- When a coolant tank is nearly empty, this part lifts liquid to the pump's first impeller. Heights count from the tank floor.
- Liquid level at start: 100 mm. Impeller eye: 110 mm.
- It turns in a round throat of 50.4 mm bore, straight from 76 to 90 mm.
- Shaft: 12 mm, vertical, with two opposite grooves 3.2 mm wide whose floors lie 4.8 mm from the axis. They drive the part at 3,500 rpm, anticlockwise seen from above.
- Spacers of 12.2 mm bore and 15 mm outside clamp it from both sides with 4 kN. The upper one ends at 82.5 mm.
- In normal running 4 m³/h passes through, and the part must not hold it back.
- Water-based coolant with particles up to 3 mm.
- 8,000 pumps a year, one in each.

The lift is only 10 mm, so four pitched blades bent from one flat blank should be enough; a test must confirm it. It is stamped from 1.2 mm stainless 304 in a progressive die.

Each blade hangs on a 5 mm arm and is bent up by 15°. The arm leads and the blade rises behind it, which pushes liquid upward in the given direction of rotation. The angle must also suit full flow. 4 m³/h through the throat round a 15 mm spacer moves at 1,111 / 18.2 = 61 cm/s. Even at 10 mm from the axis the blade climbs at 2π × 58.3 × 0.010 × tan 15° = 0.98 m/s, so it still pushes.

The blades reach 24 mm from the axis, 1.2 mm short of the throat wall, to limit what runs back. Next to each arm a 7.5 mm opening lets 3 mm particles through.

The bends start 10 mm out, beyond the 17 mm hub, so the hub stays flat under the spacers. Two tongues in its bore, 3 mm wide, enter the shaft's grooves.

CAD program (build123d, mm):

```python
"""Priming screw. Four pitched blades, close in the round throat, lift the liquid to the first impeller.

Drawn upright; z = 0 is the hub's underside, 81.3 mm above the tank floor.
"""

from math import radians
from build123d import *

SCREW_T, SCREW_HUB, SCREW_R, SCREW_ARM, FLAP_ROOT, FLAP_ANGLE = 1.2, 8.5, 24, 5, 10, 15
SHAFT_D = 12
SPLINE_W = 3.2
SPLINE_R = 4.8


def spline_hole():
    """Two tongues for the shaft's grooves"""
    with BuildSketch() as hole:
        Circle(SHAFT_D / 2 + 0.05)
        with PolarLocations(SPLINE_R + 0.1, 2):
            Rectangle(3, SPLINE_W - 0.2, align=(Align.MIN, Align.CENTER), mode=Mode.SUBTRACT)
    return hole.sketch


FLAP_K, ARM_END = 0.38, SCREW_R - 0.3
FLAP_BEND = radians(FLAP_ANGLE) * SCREW_T * (1 + FLAP_K)  # its length in the flat


def flap_outline():
    """The flat part of a blade, from the end of its bend."""
    with BuildSketch() as flap:
        with Locations((0, SCREW_ARM / 2 + FLAP_BEND)):
            Circle(SCREW_R)
        with Locations((FLAP_ROOT, 0)):
            Rectangle(ARM_END - FLAP_ROOT, SCREW_R, align=(Align.MIN, Align.MAX), mode=Mode.INTERSECT)
    return flap.sketch


edge = SCREW_ARM / 2
fold = Axis((0, -edge, 2 * SCREW_T), (-1, 0, 0))
with BuildPart() as flap:
    with BuildSketch(Plane.XZ.offset(edge)):
        with Locations((FLAP_ROOT, 0)):
            Rectangle(ARM_END - FLAP_ROOT, SCREW_T, align=Align.MIN)
    revolve(axis=fold, revolution_arc=FLAP_ANGLE)
    extrude((Pos(Y=-edge) * flap_outline()).rotate(fold, FLAP_ANGLE), SCREW_T)
with BuildPart() as screw:
    with BuildSketch():
        Circle(SCREW_HUB)
        Rectangle(2 * ARM_END, SCREW_ARM)
        Rectangle(SCREW_ARM, 2 * ARM_END)
        add(spline_hole(), mode=Mode.SUBTRACT)
    extrude(amount=SCREW_T)
    with PolarLocations(0, 4):
        add(flap.part)

result = screw.part
```
